Design the filler neck of a mower's petrol tank. It stands on the tank's flat top, which is 2 mm steel sheet with a 42.2 mm hole, and must be joined there without leaks. A bought cap with an M45 × 2 thread closes it: the cap seals on the neck's upper end and reaches 11 mm down from there, 62 mm across. Gloved fingers need at least 20 mm between cap and tank. Pump spouts up to 25 mm across must enter with room for air to escape. The tank shakes with the machine and tilts to 45°. Output is 300 necks a year.

Welding to thin sheet suggests mild steel, and the thread suggests a lathe, so the neck is turned from S235 tube.

A 42 mm spigot, 2 mm deep, centres the neck in the tank's hole and ends flush with the inside of the sheet. Above it the body is 46 mm across. Its narrow ledge rests on the sheet and gives the weld an edge to run round.

The bore is 38 mm, which leaves 13 mm beside a 25 mm spout for air. The neck is 34 mm high, so 23 mm stay free below the cap.

The top 14 mm carry the M45 × 2 thread, 3 mm more than the cap's depth, so the cap reaches its seal before the thread ends. A 4 mm groove below lets the threading tool run out. The wall there is 2 mm, as thick as the tank.

CAD program (FreeCAD, mm):

```python
"""Filler neck."""

import FreeCAD as App
import Part
from FreeCAD import Vector

TANK_T = 2
FILLER_D = 46
FILLER_BORE = 38
FILLER_H = 34
FILLER_THREAD = (45, 2)


def turned(*corners):
    """Half the section of a round piece about Z, through corners (diameter, z)."""
    points = [Vector(d / 2, 0, z) for d, z in corners]
    return Part.Face(Part.makePolygon(points + points[:1]))


FILLER_SPIGOT_D = 42
FILLER_RELIEF = (42, 4, 14)  # diameter, width, and the thread above it


def make_filler_neck():
    (d, _), (neck, relief, thread) = FILLER_THREAD, FILLER_RELIEF
    under = FILLER_H - thread
    section = turned((FILLER_BORE, -TANK_T), (FILLER_SPIGOT_D, -TANK_T), (FILLER_SPIGOT_D, 0), (FILLER_D, 0), (FILLER_D, under - relief), (neck, under - relief), (neck, under), (d, under), (d, FILLER_H - 1.5), (d - 3, FILLER_H), (FILLER_BORE, FILLER_H))
    return section.revolve(Vector(0, 0, 0), Vector(0, 0, 1), 360)


result = make_filler_neck()
Part.show(result)
```
